Three cooling fans hang from a tray at the top of a motor drive's air duct. The tray rests on one of these supports at each side wall, and is unscrewed from above when worn fans are exchanged.

Datum: side wall's inner face, tray's underside, and the wall on which the drive hangs.

- Tray screws: M4, 12.5 mm from the side wall, 45 and 115 mm from the building wall. No loose nuts.
- The tray's floor extends from 27 to 133.5 mm from the building wall.
- The outer fan's frame begins 21.5 mm from the side wall and hangs 38 mm below the tray.
- Load: tray and fans weigh about 1.4 kg. At a 15 g transport shock that is 206 N, or 103 N on each support.
- Damp, dusty outside air flows past.
- 4,000 a year, for left and right.

There are 21.5 mm between side wall and fan, so the support is a small angle with a level leg of 19 mm, which stays 2.5 mm clear of the fan. The upright leg, 20 mm high, is spot welded to the side wall.

It is 100 mm long and bent from 1.5 mm sheet. If the shock load of 103 N acts right at the free edge, 18.25 mm from the upright leg's mid-plane, the moment is 1,880 N mm. The bend's section of 100 x 1.5 mm has 37.5 mm³, so it sees 50 MPa.

Two 5.4 mm holes take M4 clinch nuts from below. These stay in place when the tray is unscrewed, where a loose nut would fall down the duct. The holes lie 35 mm to each side of the middle, so the same piece turned round serves the other wall.

Galvanised DX51D is used because powder, applied after welding, does not get between ledge and wall.

CAD program (build123d, mm):

```python
"""Fan ledge, as it lies on the right side wall.

The origin is in the side wall's inner face, at the tray's underside, 80 mm out from the building wall.
X points to the right, Y up and Z out from the building wall.
"""

from build123d import *

def grid(xs, zs):
    return [(x, z) for z in zs for x in xs]


def pair(offset, middle=0):
    return (middle - offset, middle + offset)


CLINCH = {3: (4.2, 6.3, 1.5), 4: (5.4, 7.9, 2), 5: (6.4, 8.7, 2), 6: (8.7, 11, 4)}  # hole, body, high
WIDTH = 330
HEIGHT = 865
HALF = WIDTH / 2
SHEET, PLATE = 1.5, 3  # every bend has an inside radius of one thickness
INNER = HALF - SHEET
BOX_BOTTOM, BOX_TOP, SEAM = 30, 830, 457
DUCT = 135  # depth of the air duct; the heat sink's face lies here
BAY = DUCT + SHEET  # back of the sealed compartment
RIM = 290
END_LIP = 20
GUIDE = 27
GLAND_D = 233
FOAM_SET = 2
GLAND_PLATE_Z = BOX_BOTTOM - FOAM_SET - PLATE
COVER_GAP = 0.5
UPPER_SPAN, LOWER_SPAN = (SEAM + COVER_GAP, BOX_TOP), (BOX_BOTTOM, SEAM - COVER_GAP)
KEYPAD_Z = 562.5
BEZEL_FACE = 313
POCKET_FLOOR = 300
FOIL_SIZE, FOIL_BAR = (76, 46.5), 3
FOIL = 0.25
FOIL_Z = pair((FOIL_SIZE[1] + FOIL_BAR) / 2, KEYPAD_Z)  # keys, display
KEYS_Z = 543.5
BOARD = 1.6
KEYPAD_BOARD_FACE = 305.5
FAN_D = 80
TRAY_Z = 795
LEDGE, LEDGE_X, LEDGE_D = (19, 100), 151, pair(35, FAN_D)
SINK_Z = 415
MODULE_HEIGHT = 30
INVERTER_Z = 350
BUS = DUCT + MODULE_HEIGHT  # level of every module, capacitor and choke terminal
CAN_Z = (108, 200)
BAR = 3
LINK = 2.5
FILM = 0.5
PLUS_LEVEL = BUS + LINK + FILM
TERMINAL_Z = 195
BLOCK_X = (-97.5, 0, 97.5)
SPACER = 50
SHIELD_SPACER = 55
SHELF_SHEET = 2.5
SHELF = BAY + SPACER  # underside of the terminal plate
SHELF_TOP = SHELF + SHELF_SHEET
BLOCK_HEIGHT = 17
RISER = 26
RISER_Z = (160, 240)
MOTOR_LEVEL = SHELF_TOP + BLOCK_HEIGHT
MAINS_LEVEL = MOTOR_LEVEL + RISER
LINK_GUARD_Z = (50, 167)
SHIELD_D = SHELF_TOP + SHIELD_SPACER
SHIELD_STEP = -39.5
DECK = SHELF_TOP + SPACER
DECK_HALF = 108
DECK_LEG_Z = 575
STIRRER = (56, 560)
GUARD = 2
DATUM = {
    "side": (HALF, HEIGHT / 2, 0), "back plate": (0, HEIGHT / 2, SHEET), "top flange": (0, HEIGHT, 0), "bottom flange": (0, 0, 0),
    "partition": (0, SINK_Z, DUCT), "roof": (0, BOX_TOP, DUCT), "floor": (0, BOX_BOTTOM, DUCT), "air guide": (0, BOX_BOTTOM, GUIDE),
    "earth rail": (0, BOX_BOTTOM + SHEET, SHELF), "fan ledge": (INNER, TRAY_Z, sum(LEDGE_D) / 2), "rail seat": (0, SEAM, RIM - 2 * SHEET),
    "cross rail": (0, SEAM, RIM), "grille": (0, BOX_BOTTOM, DUCT / 2), "gland plate": (0, GLAND_PLATE_Z, GLAND_D), "fan tray": (0, TRAY_Z, FAN_D),
    "upper cover": (0, sum(UPPER_SPAN) / 2, RIM), "lower cover": (0, sum(LOWER_SPAN) / 2, RIM),
    "bezel": (0, KEYPAD_Z, POCKET_FLOOR), "key foil": (0, FOIL_Z[0], BEZEL_FACE - FOIL), "display foil": (0, FOIL_Z[1], BEZEL_FACE - FOIL),
    "key mat": (0, KEYS_Z, KEYPAD_BOARD_FACE), "keypad board": (0, KEYPAD_Z, KEYPAD_BOARD_FACE - BOARD),
    "sink": (0, SINK_Z, DUCT), "minus plate": (0, INVERTER_Z, BUS), "middle plate": (0, sum(CAN_Z) / 2, BUS),
    "film": (0, INVERTER_Z, BUS + LINK), "plus plate": (0, INVERTER_Z, PLUS_LEVEL),
    "terminal plate": (0, TERMINAL_Z, SHELF), "riser": (BLOCK_X[0], TERMINAL_Z, SHELF_TOP), "shield": (0, TERMINAL_Z, SHIELD_D),
    "core case": (BLOCK_X[0], RISER_Z[1], MAINS_LEVEL + BAR / 2), "deck": (0, DECK_LEG_Z, DECK),
    "guard": (DECK_HALF, INVERTER_Z, DECK + SHEET), "filter guard": (SHIELD_STEP, INVERTER_Z, DECK + SHEET),
    "stirrer plate": (*STIRRER, DECK + SHEET), "link guard": (0, LINK_GUARD_Z[0], SHELF_TOP + GUARD / 2),
}
CUT = Mode.SUBTRACT


def front(datum, d=None):
    """Sketch in (x, z) at depth d; it extrudes toward the viewer."""
    return Plane((-datum[0], -datum[1], 0 if d is None else d - datum[2]), x_dir=(1, 0, 0), z_dir=(0, 0, 1))


def level(datum, z):
    """Sketch in (x, d) at height z; it extrudes downward."""
    return Plane((-datum[0], z - datum[1], -datum[2]), x_dir=(1, 0, 0), z_dir=(0, -1, 0))


def holes(points, diameter, mode=CUT):
    with Locations(*points):
        Circle(diameter / 2, mode=mode)


def outline(points, radii=(), mode=Mode.ADD):
    """A closed figure; radii round its corners in turn."""
    clockwise = sum(a[0] * b[1] - b[0] * a[1] for a, b in zip(points, [*points[1:], points[0]])) < 0
    with BuildSketch() as figure:
        Polygon(*(points[::-1] if clockwise else points), align=None)
        for point, radius in zip(points, radii):
            if radius:
                fillet(figure.vertices().sort_by_distance((*point, 0))[0], radius)
    add(figure.sketch, mode=mode)


def headings(path):
    return [(Vector(b) - Vector(a)).normalized() for a, b in zip(path, path[1:])]


def beside(path, gap):
    """The path moved to its left, with mitred corners."""
    normals = [Vector(-way.Y, way.X) for way in headings(path)]
    shifts = [(a + b) * (gap / (1 + a.dot(b))) for a, b in zip([normals[0], *normals], [*normals, normals[-1]])]
    return [(u + shift.X, v + shift.Y) for (u, v), shift in zip(path, shifts)]


def folded(path, thickness):
    """Section of a bent sheet. The path is one of its faces; the metal lies to its left."""
    ways = headings(path)
    near = [2 * thickness if a.cross(b).Z > 0 else thickness for a, b in zip(ways, ways[1:])]
    far = [3 * thickness - radius for radius in near]
    outline([*path, *beside(path, thickness)[::-1]], [0, *near, 0, 0, *far[::-1], 0])


# The fan tray is screwed down on two of these
datum = DATUM["fan ledge"]
with BuildPart() as ledge:
    with BuildSketch(front(datum)):
        folded([(INNER, TRAY_Z - END_LIP), (INNER, TRAY_Z), (INNER - LEDGE[0], TRAY_Z)], SHEET)
    extrude(amount=LEDGE[1] / 2, both=True)
    with BuildSketch(level(datum, TRAY_Z)):
        holes(grid([LEDGE_X], LEDGE_D), CLINCH[4][0], Mode.ADD)
    extrude(amount=SHEET, mode=CUT)

result = ledge.part
```
